- Cross beam of a lift carriage. It carries a tote-handling fork that hangs out in front.
- Datum: the beam's middle.
- Each end meets a side plate, with a 2 mm shim between; the plates' inner faces are 325 from the middle. Each plate has three holes for M10, 40 apart in height, and two 5 mm dowel holes: 15 forward and 55 down, 15 back and 55 up.
- Two bracket feet, 70 wide, bear on the front, 200 to each side. Each has four M8 threads, 22 to each side and 40 up and down; the screws come from behind.
- Mast columns begin 27 behind the beam's middle, and the shoes under them 22 behind it. Low in its travel the beam passes these shoes too.
- Load: at most 2,200 N, 490 ahead of the beam.
- At the bottom of the travel its underside lands on rubber buffers 140 to each side.
- One for each of 300 robots a year.

The hanging fork twists the beam with 2,200 × 0.49 = 1,080 N m, or 540 N m into each side plate. That calls for a deep section with a firm joint at its ends.

A slotted 6063-T6 extrusion, 40 × 120, gives both. It is sawn to 646 and passes the columns by 7 and their shoes by 2. Its three cores lie 40 apart and are tapped M10 at each end, 30 deep, so no end plates are needed.

Screws alone would hold the twist by friction, and that is too little: at 25 kN each and a coefficient of 0.15, the outer two hold 2 × 25 × 0.15 × 40 = 300 N m of the 540. Two 5 mm dowels at each end, 10 deep in the solid corners, take the rest. They are 114 apart, so that is 240/0.114 = 2,100 N each. Without any friction each takes 4.7 kN. That presses on the aluminium with 4,700/(5 × 10) = 94 MPa.

Eight 9 mm holes go straight through for the bracket's screws, which clamp the whole 40 of the section.

CAD program (CadQuery, mm):

```python
"""Carriage beam."""

import math
import cadquery as cq

CORE = {3: 2.5, 4: 3.3, 5: 4.2, 6: 5, 8: 6.8, 10: 8.5, 12: 10.2}  # tap drills
CLEAR = {3: 3.4, 4: 4.5, 5: 5.5, 6: 6.6, 8: 9, 10: 11, 12: 13.5}  # ISO 273 medium
DOWEL_PRESS = 0.03
SMALL_DOWEL = (5, 20)
BEAM_Z = 1540
BEAM_CELL = 40
CHEEK_Y = 325
SHIM_T, BEAM_DOWELS = 2, [(-15, -55), (15, 55)]  # shims from 0 to 4, in steps of 0.25, set the side rollers to the mast as it is built
BRACKET_Y = 200
BRACKET_FOOT = (70, 22)
SIDES = (1, -1)  # right, left


def tan(degrees):
    return math.tan(math.radians(degrees))


def outline(corners):
    """A closed outline square to y, through corners (x, z, radius)."""
    points = [cq.Vector(*c[:2]) for c in corners]
    sketch = cq.Workplane("XZ")
    for k, (p, (_, _, r)) in enumerate(zip(points, corners)):
        a, b = (points[k - 1] - p).normalized(), (points[(k + 1) % len(points)] - p).normalized()
        half = a.getAngle(b) / 2
        start, end = p + a * (r / math.tan(half)), p + b * (r / math.tan(half))
        middle = p + (a + b).normalized() * (r / math.sin(half) - r)
        sketch = sketch.lineTo(start.x, start.y) if k else sketch.moveTo(start.x, start.y)
        sketch = sketch.threePointArc((middle.x, middle.y), (end.x, end.y))
    return sketch.close()


def both_halves(corners):
    """An outline from its half on one side of the u axis."""
    return corners + [(u, -v, r) for u, v, r in corners[::-1]]


def reamed(d, point, depth, s):
    """A blind hole for a pin, with the drill's point beyond the reamer's end."""
    drill = round(d - 0.2, 1)
    profile = [
        (0, 0),
        (d / 2, 0),
        (d / 2, depth + 1.5),
        (drill / 2, depth + 1.5),
        (drill / 2, depth + 2),
        (0, depth + 2 + drill / 2 / tan(59)),
    ]
    return (
        cq.Workplane("XY", origin=point)
        .polyline([(r, -s * y) for r, y in profile])
        .close()
        .revolve(360, (0, 0, 0), (0, 1, 0))
    )


def turned_round(corners):
    return [(-u, -v, r) for u, v, r in corners]


def slotted_section(cell, port, slot=8):
    """The outline and the hollows of a three-cell T-slot profile, cell wide along u."""
    half, lip, wing, floor = cell / 2, cell * 0.08, cell * 0.26, cell * 0.2
    tee = [(half, -slot / 2, 0.8), (half - lip, -slot / 2, 0.8), (half - lip, -wing, 0.5), (half - lip - 2, -wing, 0.5), (floor, -slot / 2 + 0.5, 0.5)]
    tee = both_halves(tee)
    side = [(u, v + k * cell, r) for k in (-1, 0, 1) for u, v, r in tee] + [(half, 3 * half, 2)] + [(-v, u + cell, r) for u, v, r in tee] + [(-half, 3 * half, 2)]
    hollow = [(half - lip, -half * 0.3, 1), (half - lip, half * 0.3, 1), (half - lip - 3.5, half * 0.3, 1), (2.5, half - port / 2 - 3.5, 1)]
    hollow += [(-u, v, r) for u, v, r in hollow[:0:-1]]
    hollow += [(u, -v, r) for u, v, r in hollow[:1:-1]]
    return side + turned_round(side), [[(u, v + k * half, r) for u, v, r in hollow] for k in (-1, 1)]


def slotted_profile(cell, m, half):
    """A length of that profile along y, tapped at both ends."""
    section, hollows = slotted_section(cell, CORE[m])
    ports = [(0, k * cell) for k in (-1, 0, 1)]
    profile = outline(section).extrude(half, both=True)
    for hollow in hollows:
        profile = profile.cut(outline(hollow).extrude(half, both=True))
    profile = profile.cut(cq.Workplane("XZ").pushPoints(ports).circle(CORE[m] / 2).extrude(half, both=True))
    for s in SIDES:
        profile = profile.cut(cq.Workplane("XZ", origin=(0, s * half, 0)).pushPoints(ports).circle(m / 2).extrude(s * 3 * m))
    return profile


BRACKET_BOLTS = [(s * BRACKET_Y + y, BEAM_Z + k * BEAM_CELL) for s in SIDES for y in (-BRACKET_FOOT[1], BRACKET_FOOT[1]) for k in SIDES]
BEAM_END = CHEEK_Y - SHIM_T

beam = slotted_profile(BEAM_CELL, 10, BEAM_END)
beam = beam.cut(
    cq.Workplane("YZ")
    .pushPoints([(y, z - BEAM_Z) for y, z in BRACKET_BOLTS])
    .circle(CLEAR[8] / 2)
    .extrude(BEAM_CELL / 2, both=True)
)
for s in SIDES:  # dowels take the fork's moment into the carriage plates
    for x, z in BEAM_DOWELS:
        beam = beam.cut(reamed(SMALL_DOWEL[0] - DOWEL_PRESS, (x, s * BEAM_END, z), SMALL_DOWEL[1] / 2, s))

result = beam
```
